Outer half of a wheel drive's housing in a small climbing toy. The other half closes it at x 11 with two 1.7 mm screws. Datum in mm: x out from the toy's centre line, y toward the tail, z up from the ground.

- Motor 7.0 x 16.5, along y at x 11, z 19.6, front face y -6.9; it must not turn or slide. Worm, 7 dia, y -5.7 to 1.3.
- Gear pin 1.5 dia, x 6.6 to 16.6, at y -2.2, z 11.1, with a gear 12 dia.
- Steel axle at y 5, z 9: a gear 11.6 dia ends at x 14.85, then a 2.8 journal to x 18.25, where a crank begins. The inner bearing is at x 7.1.
- The tyre, at x 26.7, loads the axle with 1.1 N upright and 0.8 N along y. 240 rpm, greased.
- Base posts with 1.7 mm screws: (19.3,-11.5) and (12.9,15.6), tops z 8; floor z 2.7.

200,000 a year.

The housing is also the bearing, so it is acetal, which runs well on steel with a little grease. The tyre's load is √(1.1² + 0.8²) = 1.4 N. It overhangs, so the journal sees 1.4 × 19.6 / 9.6 = 2.9 N from it. A bearing 2.8 mm long behind its lead-in takes that at 2.9 / (2.8 × 2.8) = 0.37 MPa. Its bore is 2.92 mm and its tube ends at x 18.1, 0.15 mm short of the crank.

The case is moulded as an open half shell that follows the gears, 4 mm deep, with an end wall of 1 mm. The motor lies in a half round of 6.92 mm, so closing the housing squeezes it by 0.08 mm. A stop in front keeps it from sliding forward.

The gear pin's seat is blind. Two raised rings round the screw holes place the other half. The floor is open under the axle gear, which runs close to the base. Two feet, 1.2 mm thick and joined by webs, stand on the posts at z 8.

The screw boss at y 6.5, z 19 is 3.8 mm in diameter, the front one 5.2 mm. At 5.2 mm the rear boss, past its 1.2 mm web, would stand only 0.06 to 0.2 mm off the wall round the axle gear, and 0.2 to 0.4 mm off the worm's, and mould steel that thin breaks. At 3.8 mm it leaves at least 0.7 mm of steel there and still 1.1 mm of acetal round the screw hole.

The model, in CadQuery:

```python
"""Left gear case. The outer half, with the axle's main bearing, the gear pin's seat and two feet."""

import math
import cadquery as cq

WALL = 1.0
DRAFT = 1.0
SLOPE = math.tan(math.radians(DRAFT))
PILOT_D = 1.35
CLEAR_D = 1.9
AXLE_Y = 5.0
LINK_PITCH = 1.5
LINK_X0 = 19.0
CRANK_X = LINK_X0 - LINK_PITCH / 2
TYRE_D = 18.0
AXLE_Z = TYRE_D / 2
JOURNAL_D = 2.8
MODULE = 0.5
WORM_WHEEL_TEETH = 22
PINION_TEETH = 8
GEAR_TEETH = 22
WORM_PITCH_D = 6.0
WORM_L = 7.0
LAY_RISE = 2.1
LAY_Y = AXLE_Y - math.sqrt((MODULE * (PINION_TEETH + GEAR_TEETH) / 2) ** 2 - LAY_RISE ** 2)
LAY_Z = AXLE_Z + LAY_RISE
LAY_PIN_D, LAY_PIN_L, LAY_PIN_X = 1.5, 10.0, 6.6
MOTOR_X = 11.0
MOTOR_D = 7.0
MOTOR_L = 16.5
MOTOR_Z = LAY_Z + (MODULE * WORM_WHEEL_TEETH + WORM_PITCH_D) / 2
MOTOR_Y = LAY_Y - WORM_L / 2 - 1.2
MOTOR_GRIP = 0.08
CASE_HALF, CASE_RIM, EAR_D = 4.0, 1.2, 5.2
REAR_BOSS_D = 3.8  # leaves the mould at least 0.7 of steel between this boss and the shell
CASE_SCREWS = [(-11.6, 13.1), (6.5, 19.0)]  # y, z
CASE_FEET, FOOT_Z, FOOT_T = [(19.3, -11.5), (12.9, 15.6)], 8.0, 1.2
BASE_Z = 1.6
BASE_T = 1.1
FLOOR_Z = BASE_Z + BASE_T


def slab(x0, x1, y0, y1, z0, z1):
    return cq.Workplane("XY").box(x1 - x0, y1 - y0, z1 - z0, centered=False).translate((x0, y0, z0))


def rod(start, way, length, d, end_d=None):
    start, way = cq.Vector(*start), cq.Vector(*way)
    if end_d:
        return cq.Solid.makeCone(d / 2, end_d / 2, length, start, way)
    return cq.Solid.makeCylinder(d / 2, length, start, way)


def lead_in(x, y, z, d, size=0.3):
    """The chamfer at the mouth of a hole that runs along x."""
    return rod((x - 0.1, y, z), (1, 0, 0), size + 0.2, d + 2 * size + 0.2, d - 0.2)


def across(profile, x0, x1):
    """A prism along x on a polygon of (y, z)."""
    return cq.Workplane("YZ", origin=(x0, 0, 0)).polyline(profile).close().extrude(x1 - x0)


def case_room(grow, depth):
    """The drafted room round the gears and the worm."""
    worm = cq.Sketch().rect(WORM_L + 2.4 + 2 * grow, 12 + 2 * grow).vertices().fillet(0.5 + grow)
    room = (
        cq.Workplane("YZ", origin=(MOTOR_X, LAY_Y, MOTOR_Z - 2))
        .placeSketch(worm)
        .extrude(depth, taper=DRAFT)
    )
    for y, z, r in ((AXLE_Y, AXLE_Z, 6.3 + grow), (LAY_Y, LAY_Z, 6.5 + grow)):
        room = room.union(rod((MOTOR_X, y, z), (1, 0, 0), depth, 2 * r, 2 * (r - depth * SLOPE)))
    return room


def case_half():
    """The outer half of the left gear housing."""
    rear = MOTOR_Y - MOTOR_L
    half = case_room(CASE_RIM, CASE_HALF + WALL)

    # motor cradle, with a drafted rear end
    end_y = rear - CASE_RIM
    cradle = (
        cq.Workplane("XY")
        .polyline([(MOTOR_X, end_y), (MOTOR_X + 10, end_y + 10 * SLOPE), (MOTOR_X + 10, 0), (MOTOR_X, 0)])
        .close()
        .extrude(40)
        .intersect(rod((MOTOR_X, rear - 2, MOTOR_Z), (0, 1, 0), MOTOR_L + 2.5, MOTOR_D + 2 * CASE_RIM))
    )
    half = half.union(cradle)

    for (y, z), d in zip(CASE_SCREWS, (EAR_D, REAR_BOSS_D)):
        half = half.union(rod((MOTOR_X, y, z), (1, 0, 0), CASE_HALF + WALL, d, d - 0.2))
    y, z = CASE_SCREWS[1]
    web = [(y - 1.6, z), (y - 2.6, AXLE_Z + 6), (y + 1.2, AXLE_Z + 6), (y + 1.2, z)]
    half = half.union(across(web, MOTOR_X, MOTOR_X + 1.2))  # web to the rear ear

    half = half.cut(case_room(0, CASE_HALF))
    half = half.cut(rod((MOTOR_X, rear, MOTOR_Z), (0, 1, 0), MOTOR_L + 0.3, MOTOR_D - MOTOR_GRIP))
    half = half.union(
        slab(MOTOR_X + 2, MOTOR_X + CASE_HALF + 0.5, MOTOR_Y, MOTOR_Y + 1, MOTOR_Z - 1.5, MOTOR_Z + 1.5)
    )  # the motor's front stop
    half = half.cut(slab(0, 30, -30, 30, -5, FLOOR_Z))

    # for the motor's leads, and for the axle gear, which runs close over the floor
    half = half.cut(rod((MOTOR_X, rear - 2, MOTOR_Z), (0, 1, 0), 3, 4.6))
    return half.cut(slab(MOTOR_X - CASE_HALF, MOTOR_X + CASE_HALF, AXLE_Y - 4.6, AXLE_Y + 4.6, 0, 5))


def case_webs():
    """From the outer wall to the two feet, as (y, z)."""
    front, rear = CASE_FEET[0][1] - 2.2, CASE_FEET[1][1] + 2.2
    return [
        [(front, FOOT_Z), (LAY_Y - 5, FOOT_Z), (LAY_Y - 5, 13), (front, 13)],
        [(AXLE_Y + 5, FOOT_Z), (rear, FOOT_Z), (rear, FOOT_Z + FOOT_T), (AXLE_Y + 5, 13.5)],
    ]


def foot(x, y, root, tip):
    """A foot along x, which narrows from root to tip."""
    wires = []
    for at in (root, tip):
        more = SLOPE * (at - x) * math.copysign(0.7, root - tip)
        y0, y1 = y - 2.1 - more, y + 2.1 + more
        z0, z1 = FOOT_Z, FOOT_Z + FOOT_T + more
        corners = [cq.Vector(at, u, z) for u, z in ((y0, z0), (y1, z0), (y1, z1), (y0, z1))]
        wires.append(cq.Wire.makePolygon(corners, close=True))
    return cq.Solid.makeLoft(wires, True)


wall_x, (front_x, front_y), (rear_x, rear_y) = MOTOR_X + CASE_HALF, *CASE_FEET

case = (
    case_half()
    .union(rod((wall_x + 0.5, AXLE_Y, AXLE_Z), (1, 0, 0), CRANK_X - 0.15 - wall_x - 0.5, JOURNAL_D + 2.4))
    .union(rod((wall_x + 0.5, LAY_Y, LAY_Z), (1, 0, 0), 2.2, 3.8))
)
for web in case_webs():
    case = case.union(across(web, wall_x, wall_x + WALL))
case = case.union(foot(front_x, front_y, wall_x + 0.5, front_x + 2.2))
case = case.union(foot(rear_x, rear_y, wall_x + 0.5, MOTOR_X))

# rings round the screws, which locate the lid
for y, z in CASE_SCREWS:
    case = case.union(rod((MOTOR_X - 0.6, y, z), (1, 0, 0), 0.6, 2.9))

holes = [
    rod((wall_x - 1, AXLE_Y, AXLE_Z), (1, 0, 0), 6, JOURNAL_D + 0.12),
    lead_in(wall_x, AXLE_Y, AXLE_Z, JOURNAL_D + 0.12),
    rod((LAY_PIN_X, LAY_Y, LAY_Z), (1, 0, 0), LAY_PIN_L + 0.05, LAY_PIN_D + 0.04),
    lead_in(wall_x, LAY_Y, LAY_Z, LAY_PIN_D + 0.04, 0.2),
]
holes += [rod((MOTOR_X - 1, y, z), (1, 0, 0), 7, PILOT_D - 0.08, PILOT_D + 0.08) for y, z in CASE_SCREWS]
holes += [rod((x, y, FOOT_Z - 0.5), (0, 0, 1), FOOT_T + 1, CLEAR_D) for x, y in CASE_FEET]
for hole in holes:
    case = case.cut(hole)

result = case
```
